- Seals the lid of a mower's electronics room against hosing, and must seal again after the lid has been off.
- Lower face: a flat aluminium plate.
- Upper face: the lid's flat rim. When the lid seats on its stops, 2 mm is left between the two.
- Outside: a wall of the lid surrounds the seal, 214.4 x 196.4 mm with 12.2 mm corners.
- Inside: the hexagons of cable sockets reach 101.8 mm from the middle on the long axis. The room's own walls stand at 205 x 187 mm.
- Six screws, all outside the surrounding wall, pull the lid down.
- Yearly need: 10,000.

Six screws on a plastic lid can't press a hard seal evenly, so the material has to be soft. Closed-cell foam seals at low pressure and doesn't soak up water.

The sheet is 3 mm thick. The lid's stops leave 2 mm, so the foam is always squeezed by a third, however hard the screws are turned.

The ring is 213.6 x 195.6 mm outside, 0.4 mm clear of the surrounding wall, so it drops in without being folded. Its opening is 205 x 187 mm, in line with the room's walls. That makes the ring 4.3 mm wide and leaves 0.7 mm to the nearest socket.

It is cut from sheet in one piece on a steel-rule die. A strip laid round the rim would waste less foam, but it would have a joint, and that is where water would enter.

The model, in OpenSCAD:

```openscad
// Lid gasket.

$fn = 96;

LID = [210, 192];
GASKET = 3;
radius = 10;
eps = 0.01;

module panel(size, radius, grow = 0) {
    offset(r = radius + grow)
        square([size[0] - 2 * radius, size[1] - 2 * radius], center = true);
}

difference() {
    linear_extrude(GASKET)
        panel(LID, radius, grow = 1.8);
    translate([0, 0, -eps])
        linear_extrude(GASKET + 2 * eps)
            panel(LID, radius, grow = -2.5);
}
```
